- Three hundred a year, one for each robot.
- Job: close the battery box on the side of the base, and carry the battery board on its inner side, so that board and cover come off together.
- Datum: the centre of the box's opening, which is 204 × 64 mm.
- The box's machined face gives room for 246 × 103 mm. Its M5 threads lie at (±111, ±41) and (0, ±41).
- A gasket, 1.2 mm when squeezed, lies on that face.
- The board measures 150 × 56 mm. It sits on four blind press-in standoffs with 4.2 mm barrels, at (±70, ±23).
- Oil mist and chips, IP54. The only load is a light board with two cells.

The cover has two jobs, sealing and carrying, and one flat sheet does both. I take 3 mm DC01, laser-cut and powder-coated.

At 240 × 100 mm it stays inside the box's face and leaves an 18 mm sealing band all round the opening. Six 5.5 mm holes fit the threads. The two in the middle of the long edges halve a 222 mm span, where the gasket would otherwise be squeezed least.

The four standoff holes are different: they hold by a press fit, so they must be round and true to size. They are drilled to 4.2 mm in a jig after the laser has cut the outline. The standoffs are blind, so these holes open no way for oil. The board passes the opening with 4 mm to spare above and below.

The part in build123d (millimetres):

```python
"""Battery cover."""

import math
from typing import NamedTuple
from build123d import *

SHEET = 3
CELL_COVER = (240, 100)
SCREW = {3: (5.5, 2.5, 0.5, 3.4, 6.5), 4: (7, 3, 0.7, 4.5, 8), 5: (8.5, 4, 0.8, 5.5, 10), 6: (10, 5, 1, 6.6, 11), 8: (13, 6, 1.25, 9, 15), 10: (16, 8, 1.5, 11, 18), 12: (18, 10, 1.75, 13.5, 20), 16: (24, 14, 2, 17.5, 26)}


def up(z, x=0, y=0):
    return Plane((x, y, z), (1, 0, 0), (0, 0, 1))


def polar(r, angle):
    return r * math.cos(math.radians(angle)), r * math.sin(math.radians(angle))


def ring(r, count, start=0):
    return [polar(r, start + 360 * k / count) for k in range(count)]


def corners(width, height):
    return [(i * width / 2, j * height / 2) for i in (-1, 1) for j in (-1, 1)]


def outline(points):
    """A face through (u, v) corners. A third number rounds that corner; "arc" makes the point the middle of an arc."""
    edges, points = [], list(points)
    for k, point in enumerate(points):
        before, after = points[k - 1], points[(k + 1) % len(points)]
        if point[-1] == "arc":
            edges.append(Edge.make_three_point_arc(before[:2], point[:2], after[:2]))
        elif after[-1] != "arc":
            edges.append(Edge.make_line(point[:2], after[:2]))
    face = Face(Wire(edges))
    for point in points:
        if len(point) == 3 and point[2] != "arc":
            face = face.fillet_2d(point[2], [face.vertices().sort_by_distance(point[:2])[0]])
    return face if face.normal_at().Z > 0 else -face


def rounded(width, height, radius, u=0, v=0):
    return outline([(u + i * width / 2, v + j * height / 2, radius) for i, j in ((-1, -1), (1, -1), (1, 1), (-1, 1))])


def disc(d, u=0, v=0):
    return Face(Wire.make_circle(d / 2, up(0, u, v)))


class Cut(NamedTuple):
    """A machined feature. Its plane faces the tool; it goes depth below the plane and clears what stands up to above over it."""
    kind: str
    name: str
    plane: Plane
    at: tuple = ((0, 0),)
    d: float = 0
    depth: float = 0
    above: float = 0
    inner: float = 0
    lead: float = 0
    pitch: float = 0
    drill_depth: float = 0
    sketch: Face = None
    tool: float = 0


def drilled(name, plane, at, d, depth, above=0):
    return Cut("drill", name, plane, tuple(at), d, depth, above)


def tap_drill(cut):
    return round(round((cut.d - cut.pitch) * 20) / 20, 2) if cut.kind == "tap" else cut.d - 0.2


def removed(cut):
    """The solids that a feature takes away."""
    if cut.sketch:
        return [Solid.extrude(cut.plane.offset(-cut.depth) * face, cut.plane.z_dir * (cut.depth + cut.above)) for face in cut.sketch.faces()]
    r, top, point = cut.d / 2, cut.above, math.tan(math.radians(20))
    if cut.kind == "drill":
        profile = [(0, top), (0, -cut.depth - r * point), (r, -cut.depth), (r, top)]
    elif cut.kind in ("tap", "ream"):
        core = tap_drill(cut) / 2
        unfinished = [(core, -cut.depth)] if cut.drill_depth != cut.depth else []
        profile = [(0, 0), (0, -cut.drill_depth - core * point), (core, -cut.drill_depth), *unfinished, (r, -cut.depth), (r, 0)]
    else:
        inner = cut.inner / 2
        mouth = [(r, -cut.lead), (r + cut.lead, 0)] if cut.lead else [(r, top)]
        profile = [(inner, top), (inner, -cut.depth), (r, -cut.depth), *mouth, *([(r + cut.lead, top)] if cut.lead and top else [])]
    shape = Solid.revolve(Plane.XZ * outline(profile), 360, Axis.Z)
    return [cut.plane.location * Pos(u, v) * shape for u, v in cut.at]


def machine(cuts):
    """Takes the features out of the part that is being built."""
    for cut in cuts:
        add(removed(cut), mode=Mode.SUBTRACT, clean=False)


CELL_COVER_SCREWS = [*corners(CELL_COVER[0] - 18, CELL_COVER[1] - 18), *ring(CELL_COVER[1] / 2 - 9, 2, 90)]


def pierced(face, *holes):
    for points, d in holes:
        face = face - [disc(d, u, v) for u, v in points]
    return face.face()


BOARD_SCREWS = corners(140, 46)


def battery_cover_flat():
    return pierced(rounded(*CELL_COVER, 4), (CELL_COVER_SCREWS, SCREW[5][3]))


def battery_cover_cuts():
    return [drilled("standoff holes", up(SHEET), BOARD_SCREWS, 4.2, SHEET + 1)]


flat = battery_cover_flat()
thickness = SHEET
cuts = battery_cover_cuts()

with BuildPart() as part:
    extrude(flat, amount=thickness, dir=(0, 0, 1))
    machine(cuts)

result = part.part
```
